At the outer end of a robot's forearm, a tube meets the first wrist joint. The part between them must release the wrist with its screws slackened but left in place. Heights are from the wrist's seat, angles from its locating screw.

- Wrist: socket 74 mm across, 4.5 mm deep. Ten M3 screws on 63 mm, every 30° except 0° and 180°, with 6 mm washers; washer and head are 2.6 mm high. They pull 2.5 kN each and are turned by a spanner from the side.
- Locating screw: M2.5, radial, 2.2 mm up.
- O-ring 52 × 1 mm round the wire way.
- A plastic ring, 74.3 mm inside and 5.5 mm long, covers the spanner's opening from 4.5 mm up. It must slide back clear, once a stretched rubber band behind it is off.
- Tube: 76 mm outside, bored to 71 mm for 26 mm, starting at 14 mm; two 4 mm dowels at 90° and 270°, 12 mm from its end.
- Load: 40 N m in any direction. 2,000 a year.

Here the tube is wider than the screw circle, so the spanner needs an opening cut into the part itself. I turn a groove 4 mm wide behind a 4.5 mm plate; washer and head take 2.6 mm of it. The neck left in the groove is 54 mm outside and 42 mm inside. At 40 N m it sees 40,000 / 9,800 mm³ = 4 MPa.

Ten keyholes, 7 mm with 3.4 mm slots, let the heads through and lock after a 12° twist. At a friction of 0.15 the screws hold 10 × 2,500 × 0.15 × 0.0315 = 118 N m. Their washers bear on narrow slot rims, hence 7075-T6.

Behind the groove stands a nose 73.85 mm across and 5.5 mm long. It seats the band, and with the band off it is just long enough for the cover ring to slide back and bare the screws.

A 70.88 mm spigot, 25 mm long, is bonded into the tube and crossed by two tight dowel holes. It is bored out to 63 mm to save weight.

The model, in build123d:

```python
"""Forearm flange."""

import math
from dataclasses import dataclass
from build123d import *

PITCH = {2: 0.4, 2.5: 0.45, 3: 0.5, 4: 0.7, 5: 0.8, 6: 1, 8: 1.25}
CLEARANCE = {2: 2.2, 2.5: 2.9, 3: 3.4, 4: 4.5, 5: 5.5, 6: 6.6, 8: 9}
RUN_OUT = 2  # pitches drilled past a blind thread
COUPLING_PLAY = 0.15  # off a keyhole flange, which enters a milled socket
DOWEL, DOWEL_GRIP = 4, 0.03  # a dowel's tight hole is cut with an undersize reamer
LEAD_IN = 0.5


@dataclass(frozen=True)
class Size:
    """What differs between the large and the small joint module."""
    name: str
    barrel: float  # housing diameter
    port_d: float
    port: float  # from the axis to the port's mating face
    blend: float  # between port and barrel
    scallop: float  # height of the arch on each flank
    rim: float  # z at which the slanted rear rim crosses the axis
    room: float  # inside diameter at the floor of the wire gap
    draft: float
    top: float  # z of the cap's face
    cap_wall: float
    cap_round: float
    face: float  # z of the output face
    spigot: float  # diameter of output flange and housing nose
    lip: float  # depth of a port's socket
    plate: float  # thickness of a keyhole flange
    gap: float  # spanner gap behind it
    nose: float  # length of the seat for ring and band
    screw: float  # thread of coupling, reducer, output and support screws
    coupling_pcd: float
    keyhole: float
    washer: float  # thickness of the captive washer under a coupling screw
    face_ring: float  # O-ring in a keyhole flange's face
    ratio: int
    gear: float  # z of the circular spline's face
    gear_d: float  # outside of the crossed roller bearing
    gear_length: float
    gear_pcd: float
    gear_screws: int
    race_d: float  # between the rings of the crossed roller bearing
    race_at: float  # from the circular spline's face to the outer ring
    spline_d: float
    spline_width: float
    output_pcd: float
    output_angles: tuple  # of the output screws in each quarter
    cup_d: float  # flexspline
    cam_pcd: float
    cam_screw: float
    shelf: float  # thickness of the wall that carries the reducer
    seal: tuple  # bore, outside, width
    o_ring: float
    bearing: tuple  # bore, outside, width, outside of the inner ring
    stator: tuple  # outside, bore, stack, end windings
    stator_at: float
    rotor_bore: float
    sleeve: tuple  # outside, bore behind the stator
    support: float  # z of the motor support's seat
    rib_core: float  # depth to which the ribs are cored
    post_pcd: float  # standoffs and support screws
    drum: float  # outside of the brake drum
    pin_r: float  # radius at which the brake pin stands
    star: tuple  # brake disc: spokes, diameter of its ring, a spoke's width and fillet at the root
    lining: tuple  # bore, outside
    slinger: float  # outside of a friction washer
    shim: float  # outside of the DIN 988 ring behind the brake spring
    lead_r: float  # radius at which the motor leads rise
    lead_hole: float
    tube: float  # wire tube
    tube_bearing: tuple  # at its rear end; sizes as for bearing
    hub_pcd: float
    bundle: float  # bore of a wire bush
    pole_pairs: int  # on a code ring's master track; the nonius track has one less
    board_d: float
    cap_post: float
    lengths: tuple  # of the coupling, reducer, output, support and cam screws

    front = property(lambda s: s.tip + s.nose)  # where the paint begins
    tip = property(lambda s: s.face + s.plate + s.gap)
    brim = property(lambda s: s.gear + s.gear_length)
    seat = property(lambda s: s.brim + SEAL_PLATE)
    floor = property(lambda s: s.seat + s.shelf)
    deck = property(lambda s: s.support + s.bearing[2] + SHOULDER)
    rear_bearing = property(lambda s: s.support - GREASE_WELL)
    cover = property(lambda s: s.deck + DRUM_HEIGHT + COVER)
    board = property(lambda s: s.deck + BOARD_POST)
    front_bearing = property(lambda s: s.face + HUB_PLATE + HUB_WEB + PRELOAD_HEIGHT)
    neck = property(lambda s: s.spline_d + 4)
    hub_d = property(lambda s: s.hub_pcd + 8)
    tube_bore = property(lambda s: s.tube_bearing[0] - 2 * TUBE_WALL)
    shaft_end = property(lambda s: s.deck + SHAFT_STUB)
    chamber = property(lambda s: 2 * s.pin_r - 2)  # diameter of the room in which the brake disc turns
    solenoid_r = property(lambda s: (s.code_ring + SOLENOID_D + 1) / 2)  # clear of the code rings
    track = property(lambda s: s.pole_pairs * POLE / math.pi)  # radius of the master track
    code_ring = property(lambda s: round(2 * s.track + 3))
    code_bore = property(lambda s: s.code_ring - 2 * CODE_WIDTH)
    reader = property(lambda s: s.track - TRACK_PITCH / 2 - SENSOR_AT)  # radius of the encoder board's inner edge


SMALL = Size("Small", barrel=78, port_d=77, port=42.5, blend=2, scallop=19.5, rim=32, room=69, draft=2,
             top=62, cap_wall=2, cap_round=4, face=-60, spigot=74, lip=4.5, plate=4.5, gap=4, nose=5.5,
             screw=3, coupling_pcd=63, keyhole=7, washer=0.6, face_ring=52,
             ratio=101, gear=-44, gear_d=70, gear_length=23.5, gear_pcd=64, gear_screws=8, race_d=53, race_at=6,
             spline_d=50, spline_width=6, output_pcd=44, output_angles=(30, 60), cup_d=36, cam_pcd=21, cam_screw=2.5, shelf=6,
             seal=(26, 34, 4), o_ring=55, bearing=(15, 24, 5, 17.9), stator=(50, 35, 14, 4), stator_at=-9.5, rotor_bore=26,
             sleeve=(55, 47), support=12, rib_core=16, post_pcd=62, drum=54, pin_r=18.8,
             star=(4, 21, 4, 3), lining=(16, 21), slinger=25, shim=21, lead_r=21.5, lead_hole=5,
             tube=11, tube_bearing=(10, 15, 4, 11.2), hub_pcd=19, bundle=4.1, pole_pairs=32, board_d=70, cap_post=8, lengths=(10, 30, 25, 12, 12))
COUPLING_ANGLES = [a for a in range(0, 360, 30) if a % 180]
TWIST = 12
LOCATOR = 2.5
LOCATOR_DEPTH = 5.5
LOCATOR_UNDER = 2.3  # from the lip's edge
SEAL_PLATE = 5.5
CORD, CORD_GROOVE = 1.5, (2, 1.15)
THIN_CORD, THIN_GROOVE = 1, (1.5, 0.8)
SHOULDER = 1
HUB_PLATE = 2.5
HUB_WEB = 4
TUBE_WALL = 1
DRUM_HEIGHT = 8
COVER = 3
GREASE_WELL = 1.5  # under the deck; the lower friction washer turns in it, and flings off what the rear bearing may weep
PRELOAD_HEIGHT = 1.2
SOLENOID_D = 13
SHAFT_STUB = 12  # from the deck to the rotor shaft's end
POLE, TRACK_PITCH, SENSOR_AT = 1.28, 3.6, 3.5  # of the iC-MU: pole width, from master to nonius track, from the board's edge to its middle
CODE_WIDTH = 6.5
BOARD_POST = 28
UPPER_TUBE = 86
FORE_TUBE, FORE_WALL = 76, 3
TUBE_SPIGOT = 25
SPIGOT_WALL = 4
TUBE_BOND = 0.12
FORE_PIN_AT = 12
CUT = Mode.SUBTRACT


def polar(radius, angle):
    return radius * math.cos(math.radians(angle)), radius * math.sin(math.radians(angle))


def outline(corners):
    """A section's corners as (radius, z), with their chamfers cut."""
    points = []
    for before, corner, after in zip(corners[-1:] + corners[:-1], corners, corners[1:] + corners[:1]):
        here = Vector(corner[0] / 2, corner[1])
        ends = [here + (Vector(n[0] / 2, n[1]) - here).normalized() * corner[2] for n in (before, after)] if corner[2:] else [here]
        points += [(p.X, p.Y) for p in ends]
    return points


def section(corners):
    with BuildSketch(Plane.XZ) as sketch:
        Polygon(*outline(corners), align=None)
    return sketch.sketch


def ring(bore, outside, start, end):
    return [(bore, start), (outside, start), (outside, end), (bore, end)]


def discs(points, d, height, plane=Plane.XY):
    with BuildSketch(plane.offset(height)) as sketch:
        with Locations(*points):
            Circle(d / 2)
    return sketch.sketch


def tapped(points, thread, height, depth, plane=Plane.XY, run_out=RUN_OUT):
    """Blind threads with the tap drill's run-out; a negative depth goes against the plane's normal."""
    with BuildPart() as holes:
        extrude(discs(points, thread, height, plane), depth)
        extrude(discs(points, thread - PITCH[thread], height, plane), depth + math.copysign(run_out * PITCH[thread], depth))
    return holes.part


def face_groove(o_ring, height, cord=CORD, groove=CORD_GROOVE):
    width, depth = groove
    return section(ring(o_ring + cord - width, o_ring + cord + width, height, height + depth))


def coupling_groove(s, face):
    """For the O-ring that shuts the keyholes off from the wire way."""
    return face_groove(s.face_ring, face, THIN_CORD, THIN_GROOVE)


def radial(angle):
    """A plane through the axis, whose normal points outward at that angle and whose y runs along the axis."""
    return Plane.YZ.rotated((0, 0, angle))


def cross_holes(d, heights, angle=90):
    with BuildPart() as holes:
        extrude(discs([(0, z) for z in heights], d, 0, radial(angle)), UPPER_TUBE / 2 + 1, both=True)
    return holes.part


def keyholes(s, height):
    with BuildSketch(Plane.XY.offset(height)) as sketch:
        for angle in COUPLING_ANGLES:
            SlotArc(Edge.make_circle(s.coupling_pcd / 2, start_angle=angle, end_angle=angle + TWIST), CLEARANCE[s.screw])
            with Locations(polar(s.coupling_pcd / 2, angle + TWIST)):
                Circle(s.keyhole / 2)
    return sketch.sketch


def locator_at(s):
    return s.lip - LOCATOR_UNDER


def locator_hole(s, face):
    return tapped([(0, face + locator_at(s))], LOCATOR, s.spigot / 2, -LOCATOR_DEPTH, Plane.YZ)


FORE_SHOULDER = SMALL.front - SMALL.face
FORE_SPIGOT = FORE_TUBE - 2 * FORE_WALL + 1 - TUBE_BOND
FORE_BORE = round(FORE_SPIGOT) - 2 * SPIGOT_WALL


def forearm_flange_section():
    s, end = SMALL, FORE_SHOULDER + TUBE_SPIGOT
    return [(s.neck - 12, 0, 1), (s.spigot - COUPLING_PLAY, 0, LEAD_IN), (s.spigot - COUPLING_PLAY, FORE_SHOULDER), (FORE_SPIGOT, FORE_SHOULDER),
            (FORE_SPIGOT, end, LEAD_IN), (FORE_BORE, end, 1), (FORE_BORE, FORE_SHOULDER + 3), (s.neck - 12, FORE_SHOULDER + 3, 1)]


s = SMALL
with BuildPart() as flange:
    revolve(section(forearm_flange_section()))
    revolve(section(ring(s.neck, s.spigot + 1, s.plate, s.plate + s.gap)), mode=CUT)
    revolve(coupling_groove(s, 0), mode=CUT)
    extrude(keyholes(s, 0), s.plate, mode=CUT)
    add(cross_holes(DOWEL - DOWEL_GRIP, [FORE_SHOULDER + FORE_PIN_AT]), mode=CUT)
    add(locator_hole(s, 0), mode=CUT)

result = flange.part
```
